- Closes the filling hole of a water tank. A set has two tanks, so 400,000 a year.
- The hole: 26 mm across, in a flat lid 2.2 mm thick.
- Above the lid there are 10 mm of free height. The edge of a finger dish lies 21 mm from the hole's middle.
- Small pumps draw water from one tank and fill the other, so air has to pass while the hole is shut.
- The user pulls it out with wet fingers and pushes it back without looking.
- Water with detergent.

Wet fingers and a plain round hole ask for a soft plug that holds by its own squeeze. EPDM stands water and detergent, and pressed rubber needs no slides for this shape.

The plug is 26.8 mm across under its flange, 0.4 mm a side more than the hole. It tapers to 24.8 mm at its foot, 7 mm down, so it finds the hole by itself. Inside it is hollow, with a skirt that can give way, 3 mm thick under the flange and 1.8 mm at the foot; a solid plug would be far stiffer to push in.

The flange is 32 mm across. It stops the plug at the right depth and stays 5 mm clear of the finger dish. A grip 16 mm wide stands on it, 8 mm above the lid in all, under the 10 mm limit.

A 1.5 mm bore lets air through. The price is a few drops if a full tank is tipped.

The part in CadQuery (millimetres):

```python
"""Bung. Shuts the filling hole; air passes by its bore."""

import cadquery as cq

BUNG_D = 26

r = BUNG_D / 2
bung = (
    cq.Workplane("XZ")
    .polyline([
        (0.75, 2.5), (r + 3, 2.5), (r + 3, 0), (r + 0.4, 0), (r + 0.3, -4),
        (r - 0.6, -7), (r - 2.4, -7), (r - 2.6, 0), (0.75, 0),
    ])
    .close()
    .revolve(360, (0, 0, 0), (0, 1, 0))
)
grip = (
    cq.Workplane("XY", origin=(0, 7, 2.5))
    .placeSketch(cq.Sketch().rect(16, 2.6).vertices().fillet(1.2))
    .extrude(8 - 2.5, taper=2)
)

result = bung.union(grip)
```
